When an entry door is pulled shut, its sprung latch must ride over the frame's edge and drop in behind a firm stop. This part guides and holds it, and sets how hard the door's seals are squeezed.

- Depths run back from the leaf's landing face, heights from the latch's centre, insets from the leaf's edge inward.
- The jamb's surface lies at inset 13 mm, its front corner at depth 23 mm. A window there, 51 mm high, runs to depth 77.5 mm and round the corner to inset 6 mm. The part must lie flush in it.
- Latch: 24 mm high, 12 mm thick, centred at depth 50 mm, tip at inset 4.5 mm; flat toward the landing, bevelled behind.
- A 4 mm plate behind has M4 threads at depth 68 mm, heights ±15 mm.
- Adjustment: 1 mm either way in depth.
- The seals push the latch outward with about 26 N.
- The latch rubs here at every closing, 200,000 times. Make 2,000 a year.

The latch would wear through any paint, so the part is bare 304 stainless, 1.5 mm thick. That is also the thickness that lies flush in the jamb. It is laser-cut, bent once and tumbled to take the edges off.

The plate is 50 mm high and ends at depth 76 mm, so it can move 1 mm back within its window. At the front a 5.5 mm lip turns 75° down into the frame. The bevelled latch meets the bend first and is pushed in. A 6 mm lip turned only 50° would not be flush: its end would stand 0.9 mm in front of the frame's face, and 1.9 mm with the plate shifted fully forward. At 75° the end stays at least 0.3 mm behind that face. It also stays 0.7 mm clear of the window's edge at inset 6 mm; a 6 mm lip would leave less than 0.3 mm there, too little for the jamb's paint and the spread of two bends.

One opening, 28 x 13 mm, takes the latch. Its front edge is at depth 43.8 mm, 0.2 mm from the latch's flat face, and this edge holds the door. There is 2 mm above and below the latch.

Two slots, 4.5 mm wide and 6 mm long, let the plate shift 1 mm each way on its M4 screws, which then clamp it.

The part in FreeCAD (millimetres):

```python
"""Adjuster. The strike. Its lip leads the latch in; shifted in its slots, it sets how far the seals are pressed.

X is the height from the leaf's middle, so the latch's centre is at X = -96; Y is the inset, Z the depth.
"""

import math
import FreeCAD as App
import Part
from FreeCAD import Vector

SHEET = 1.5
BEND_R = 3
WEBS = (18, 32, 46)  # insets of the leaf's three steps
GAP = 5
REBATE = WEBS[0] - GAP  # inset of the frame's first web
LOCK_Y = 50
LEVER_H = -124
LATCH_UP = 28
LATCH_W = 24
LATCH_T = 12
BOLT_PLAY = 2
STRIKE_H, STRIKE_W, STRIKE_BACK, STRIKE_SHIFT, LIP_Y, LIP_L, LIP_TURN = LEVER_H + LATCH_UP, 50, 76, 1, 26.5, 5.5, 75  # the lip's end stays behind the frame's face, even shifted forward
CATCH = LOCK_Y - LATCH_T / 2 - 0.2  # the edge that holds the latch
STRIKE_SCREWS = [(STRIKE_H + way * 15, 68) for way in (-1, 1)]
HALF = SHEET / 2


def fillet_nearest(shape, point, radius):
    """Rounds the edge whose middle is nearest to the point."""
    edge = min(shape.Edges, key=lambda e: e.CenterOfMass.distanceToPoint(point))
    return shape.makeFillet(radius, [edge])


def slot(x, z, length, width):
    """A cutter through the first web, long in Z."""
    r = width / 2
    h = length / 2 - r
    y = REBATE
    a, b = Vector(x + r, y, z - h), Vector(x + r, y, z + h)
    c, d = Vector(x - r, y, z + h), Vector(x - r, y, z - h)
    wire = Part.Wire([
        Part.LineSegment(a, b).toShape(),
        Part.Arc(b, Vector(x, y, z + h + r), c).toShape(),
        Part.LineSegment(c, d).toShape(),
        Part.Arc(d, Vector(x, y, z - h - r), a).toShape(),
    ])
    return Part.Face(wire).extrude(Vector(0, -SHEET, 0))


middle, turn = REBATE - HALF, math.radians(LIP_TURN)
tip_y, tip_z = middle - LIP_L * math.sin(turn), LIP_Y - LIP_L * math.cos(turn)
across_y, across_z = HALF * math.cos(turn), HALF * math.sin(turn)
miter = HALF * math.tan(turn / 2)
outer = (middle + HALF, LIP_Y - miter)
inner = (middle - HALF, LIP_Y + miter)

profile = [
    (middle + HALF, STRIKE_BACK),
    outer,
    (tip_y + across_y, tip_z - across_z),
    (tip_y - across_y, tip_z + across_z),
    inner,
    (middle - HALF, STRIKE_BACK),
]
points = [Vector(STRIKE_H - STRIKE_W / 2, y, z) for y, z in profile]
strike = Part.Face(Part.makePolygon(points + points[:1])).extrude(Vector(STRIKE_W, 0, 0))
strike = fillet_nearest(strike, Vector(STRIKE_H, *outer), BEND_R + SHEET)
strike = fillet_nearest(strike, Vector(STRIKE_H, *inner), BEND_R)

window_w = LATCH_W + 2 * BOLT_PLAY
window = Part.makeBox(
    window_w, SHEET, LATCH_T + 1,
    Vector(STRIKE_H - window_w / 2, REBATE - SHEET, CATCH),
)
window = window.makeFillet(1, [
    e for e in window.Edges
    if abs(e.Vertexes[0].Y - e.Vertexes[1].Y) > SHEET / 2
])
slots = [slot(x, z, 4 + 2 * STRIKE_SHIFT, 4.5) for x, z in STRIKE_SCREWS]

result = strike.cut(window)
for cutter in slots:
    result = result.cut(cutter)

Part.show(result)
```
